- Job: carry the light of an upward-facing LED out to the edge of an instrument's cover, where it is read from the side and from above.
- Datum: the instrument's vertical axis and the cover's top plane; depths downward.
- The LED sits at radius 30 mm on a board 12.6 mm deep.
- The cover's roof has its underside 2.2 mm deep. From radius 34 outward it has a radial slot, 2 mm wide, from 0.6 to 5.6 mm deep, open at the top and at the edge.
- The cover's edge is at radius 37.4 mm.
- No load; indoors, in the warmth of the electronics.
- 9,000 a year.

Light has to turn from vertical to radial within a few millimetres. A 45° face over the LED does it without a coating: in PC, with an index near 1.59, light is totally reflected beyond 39°. Clear PC is moulded in one shot.

The sloping face runs from radius 28.5 to 31.2, so it covers the LED's centre at 30. From there the bar runs out to 37.4, level with the cover's edge. Inside radius 34 it is 3.2 mm high, which keeps it 0.2 mm under the roof. Beyond 34 it steps up to 5 mm and fills the slot's height, so that the lit end shows on two sides.

Thickness is 1.8 mm, which leaves 0.1 mm a side in the slot for cement. The lower end of the slope stops in a 0.5 mm flat instead of a feather edge.

The model, in build123d:

```python
"""Light pipe. A 45 degree mirror over the LED turns its light outward. X is the radius, Y the height over the pipe's underside, which lies 5.6 below the cover's top plane."""

from build123d import *

CROWN_R = 37.4
PANEL_H = 0.6
ROOF = 2.2
LED_R = 30
PIPE_R = 34
PIPE_W = 2
PIPE_H = 5
PIPE_PLAY = 0.2

tail, tail_h = LED_R - 1.5, PIPE_H + PANEL_H - ROOF - PIPE_PLAY
with BuildPart() as pipe:
    with BuildSketch():
        Polygon((tail, 0), (CROWN_R, 0), (CROWN_R, PIPE_H), (PIPE_R, PIPE_H), (PIPE_R, tail_h), (tail + tail_h - 0.5, tail_h), (tail, 0.5), align=None)
    extrude(amount=(PIPE_W - PIPE_PLAY) / 2, both=True)

result = pipe.part
```
